- Closes the filler of a drone's pesticide tank. It is opened by hand, often in gloves, at every refill.
- Datum: the neck's rim, pointing up.
- Neck: outside thread of 80 mm diameter and 3 mm pitch, from 1.5 to 24 mm below the rim. Inside way 62 mm.
- A flange of 88 mm stands 28 mm below the rim.
- Gasket: rubber ring, 80.8 mm outside and 2 mm thick, kept in the cap and squeezed to 1.6 mm.
- The tank is vented elsewhere, so there is no pressure, only slosh.
- Pesticide, sun, 0 to 40 °C.
- 250 a year.

Only 250 are needed, and every face but the grip grooves is round, so turning from HDPE bar beats paying for a mould with an unscrewing core. HDPE resists the usual spray liquids.

The cap is 90 mm outside, which leaves 5 mm of wall outside the thread's 80 mm and is a span that a gloved hand can take. A smooth skirt, though, would give that hand too little hold: a wet glove with friction of 0.15 and a squeeze of 100 N would turn it with only 0.15 x 100 N x 0.09 m = 1.4 N m, and a cap of this size is commonly tightened to about 5 N m. So twelve grooves are milled along the skirt after turning, one every 24 mm, to give each finger an edge to push on. The missing 3.6 N m is 80 N at the skirt's radius of 45 mm, or 16 N for each of five fingers. The grooves are 6 mm wide and 1.8 mm deep, run out in the lid's bevel, and leave 3.2 mm of wall outside the thread and 2.7 mm outside the gasket's recess. The lid is 4 mm thick; with no pressure behind it that is plenty.

Under the lid a 6 mm deep recess of 81 mm keeps the gasket centred and gives the threading tool room to run out. Below it 14 mm of thread engages, between four and five turns. The skirt is 20 mm deep, so its mouth stays more than 9 mm above the flange, and the lid always comes down on the gasket first.

The part in build123d (millimetres):

```python
"""Filler cap."""

from build123d import *

FILLER_D = 80
CAP_WALL = 5
CAP_DEPTH = 20
CAP_RELIEF = 6
CAP_LID = 4
GRIP_GROOVES = 12
GROOVE_W = 6
GROOVE_DEPTH = 1.8  # runs out in the lid's bevel


def cap_profile(thread, lid, middle):
    """A screw cap, mouth down, with z = 0 on its gasket seat; middle runs from the lid's top to the seat."""
    outer, inner = thread / 2 + CAP_WALL, thread / 2
    return [(inner + 0.5, 0), (inner + 0.5, -CAP_RELIEF), (inner, -CAP_RELIEF), (inner, -CAP_DEPTH), (outer, -CAP_DEPTH), (outer, lid - 2), (outer - 2, lid), *middle]


FILLER_CAP = cap_profile(FILLER_D, CAP_LID, [(0, CAP_LID), (0, 0)])
profile = FILLER_CAP

with BuildPart() as piece:
    with BuildSketch(Plane.XZ):
        Polygon(*profile, align=None)
    revolve(axis=Axis.Z)
    with PolarLocations(FILLER_D / 2 + CAP_WALL, GRIP_GROOVES):  # milled along the skirt, for a wet glove
        Box(2 * GROOVE_DEPTH, GROOVE_W, 3 * CAP_DEPTH, mode=Mode.SUBTRACT)

result = piece.part
```
